Four of these posts hold a drone above a bench while it is serviced. The drone is laid in from above and lifted straight out.

- Each post carries one arm, a level carbon tube of 25 mm diameter, with its axis 476 mm above the post's foot. The tube crosses the post's broad face at a right angle.
- The foot stands on a board inside a socket with an opening of 60.4 x 12.4 mm. The socket holds the post's edges up to 108 mm.
- A 12 mm pin locks the post, 134 mm above the foot.
- Loads at the tube: 45 N down and 40 N sideways, along the post's width.
- The tube's surface must not be scratched.
- We need 200 a year.

The socket asks for a 60 x 12 mm section, and 12 mm film-faced plywood gives it straight from the sheet. 

The top has a half-round notch of 25.4 mm diameter. The tube lies in it to half its depth, held sideways but free upward, and touches only wood. Over the last 26 mm the post narrows to 42 mm, which leaves about 8 mm of wood on each side of the notch. Large radii at the shoulders and small ones at the tips take off the outer sharp corners. Left as cut, the notch's own edges would be sharp, at its mouth and along both filmed faces, and could scratch the tube as it is laid in. So the mouth's corners have a radius of 1.5 mm, and the edges along both faces one of 1 mm. The latter runs on over the tips, where a tube laid in off centre lands first, and down the outer edges to the foot, so a round-over bit does each face in one pass.

The pin hole is 12.5 mm, so the plunger drops in without hunting. Two more such holes lie at 160 and 315 mm. The foot is forked, with a 32 mm opening between two 14 mm legs. That is the weak place. Held at 108 mm, the post presses one leg on the socket with up to 40 x (476 - 108) / 108 = 136 N, which bends the leg, with its outer edges rounded, at about 34 MPa. That is near the plywood's limit and has to be tested.

CAD program (CadQuery, mm):

```python
"""Stand post. Lies flat, with y along its height."""

import cadquery as cq

ARM_Z = 488  # arms' axes above the floor
TUBE_D = 25
PLY = 12
POST_W = 60
POST_TOP_W = 42
POST_TAPER = 26
POST_PLAY = 0.4
POST_H = ARM_Z - PLY
POST_HOLES_Z, FORK_W, FORK_H = (134, 160, 315), 32, 112
PIN_HOLE = 12.5
CHEEK_CORNER = 8
ROUTER_R = 3.2
MOUTH_R, RIM_R = 1.5, 1  # keep the notch from scratching the tube

notch = (TUBE_D + POST_PLAY) / 2
right = [(POST_W / 2, 0), (POST_W / 2, POST_H - POST_TAPER), (POST_TOP_W / 2, POST_H)]
tube = cq.Workplane("XY", origin=(0, POST_H + POST_PLAY / 2, 0)).circle(notch).extrude(PLY)
mouth = cq.selectors.BoxSelector((-notch - 1, POST_H - 1, 0), (notch + 1, POST_H + 1, PLY))
openings = (
    cq.Workplane("XY")
    .slot2D(2 * FORK_H, FORK_W, 90)
    .pushPoints([(0, z) for z in POST_HOLES_Z])
    .circle(PIN_HOLE / 2)
    .extrude(PLY)
)

upright = (
    cq.Workplane("XY")
    .polyline(right + [(-x, y) for x, y in reversed(right)])
    .close()
    .extrude(PLY)
    .edges("|Z").edges(">>Y[1]").fillet(4 * CHEEK_CORNER)
    .edges("|Z").edges(">Y or <Y").fillet(ROUTER_R)
    .cut(tube)
    .edges("|Z").edges(mouth).fillet(MOUTH_R)
    .cut(openings)
    .edges("%CIRCLE")
    .filter(lambda e: abs(e.radius() - notch) < 0.01)
    .fillet(RIM_R)  # runs on over the tips and down the outer edges to the foot
)

result = upright
```
